A soft rubber gripping finger must hang from a sprung, hollow stem and get its air through the joint. The finger wears out and is pulled off and replaced by hand. Depths are from the connector's face against the stem's seal.

- Above: an M5 x 0.8 port, threaded to 6.8 mm deep with a 5.5 mm mouth 0.6 mm deep. A sealing washer, 5 x 7.8 x 1 mm, is squeezed to 0.9 mm at 1 N m.
- Below: the finger's top face lies 8.1 mm down. Its mouth is a hexagon 11.6 mm across flats through a 2 mm roof. Under that is a round seat of 16.8 mm, narrowing to a 12.4 mm throat 4.8 mm below the top face.
- The finger must not turn.
- Air at -80 to +25 kPa, 60 kPa in a fault.
- A crash presses the finger upward with 150 N.
- 2,400 a year.

Everything lies on one axis except the key that stops the finger turning, so this is a turned part with a milled hexagon. Free-cutting brass C360 suits the quantity and the small M5 thread, and it is nickel-plated.

The hexagon is 12 mm across flats and 5 mm long. Its lower 2 mm key the finger's roof; the upper 3 mm stay bare for a spanner.

The barb is 18 mm across and stretches the 16.8 mm seat by 7%, which makes the air seal. Its tip is 11.4 mm, so it enters the 11.6 mm mouth before the rubber has to stretch. Above the nose the cone flares from 13.4 to 18 mm, forming a shoulder under which the finger's ledge bears in a crash: 150 N over 113 mm² is 1.3 MPa. Whether the soft ledge stays seated at that load is still to be tested.

The stud is 6.5 mm long and enters the port by 5.6 mm, short of the thread's end. A 2 mm air bore opens to 8 mm inside the barb.

The part in build123d (millimetres):

```python
"""Beak connector. M5 stud above z = 0; neck, hexagon and barb below."""

from math import radians, sqrt, tan
from build123d import *

M5 = 5
EDGE = 0.5
DRILL_POINT = 140
AIR_BORE = 2
STUD_LENGTH = 6.5
NECK_D, NECK_LENGTH, CONNECTOR_AF, CONNECTOR_CORNERS_D, CONNECTOR_HEX = 7, 5.1, 12, 13.6, 3
ROOF = 2  # the hexagon runs on through the beak's roof and keys it
BARB_D, BARB_BACK, BARB_LAND, BARB_CONE, BARB_TIP_D = 18, 0.7, 0.8, 3, 11.4
BARB_SHOULDER, BARB_NOSE_D = 1.3, 13.4  # above its nose the cone flares into a shoulder, on which the beak stops when it is pressed up
BARB_BORE, BARB_BORE_DEPTH = 8, 6


def half_section(*points):
    """A closed outline of (radius, z) points, to be revolved about Z."""
    with BuildSketch(Plane.XZ) as section:
        with BuildLine():
            Polyline(*points, close=True)
        make_face()
    return section.sketch


def corner_radius(across_flats):
    return across_flats / sqrt(3)


def cone_depth(d, pilot):
    """How far a drill's point runs on from its full diameter until it meets a smaller hole."""
    return (d - pilot) / 2 / tan(radians(DRILL_POINT / 2))


def hex_corners(across_flats, z0, z1, over_corners=None):
    """Outline points of a hexagon's corners, turned off at both faces."""
    flat, corner = across_flats / 2 - 0.1, over_corners / 2 if over_corners else corner_radius(across_flats) + 0.1
    rise = (corner - flat) * tan(radians(30))
    return [(flat, z0), (corner, z0 + rise), (corner, z1 - rise), (flat, z1)]


BARB_TOP = -NECK_LENGTH - CONNECTOR_HEX - ROOF
BARB_TIP = BARB_TOP - BARB_BACK - BARB_LAND - BARB_CONE

section = half_section((BARB_BORE / 2, BARB_TIP), (BARB_TIP_D / 2, BARB_TIP), (BARB_NOSE_D / 2, BARB_TIP + BARB_CONE - BARB_SHOULDER),
                       (BARB_D / 2, BARB_TIP + BARB_CONE), (BARB_D / 2, BARB_TOP - BARB_BACK), (CONNECTOR_CORNERS_D / 2, BARB_TOP),
                       *hex_corners(CONNECTOR_AF, BARB_TOP, -NECK_LENGTH, CONNECTOR_CORNERS_D)[2:], (NECK_D / 2, -NECK_LENGTH), (NECK_D / 2, 0),
                       (M5 / 2, 0), (M5 / 2, STUD_LENGTH - EDGE), (M5 / 2 - EDGE, STUD_LENGTH),
                       (AIR_BORE / 2, STUD_LENGTH), (AIR_BORE / 2, BARB_TIP + BARB_BORE_DEPTH + cone_depth(BARB_BORE, AIR_BORE)), (BARB_BORE / 2, BARB_TIP + BARB_BORE_DEPTH))
with BuildPart() as connector:
    revolve(section, Axis.Z)
    with BuildSketch(Plane.XY.offset(BARB_TOP)):
        Circle(BARB_D)
        RegularPolygon(CONNECTOR_AF / 2, 6, major_radius=False, mode=Mode.SUBTRACT)
    extrude(amount=ROOF + CONNECTOR_HEX, mode=Mode.SUBTRACT)

result = connector.part
```
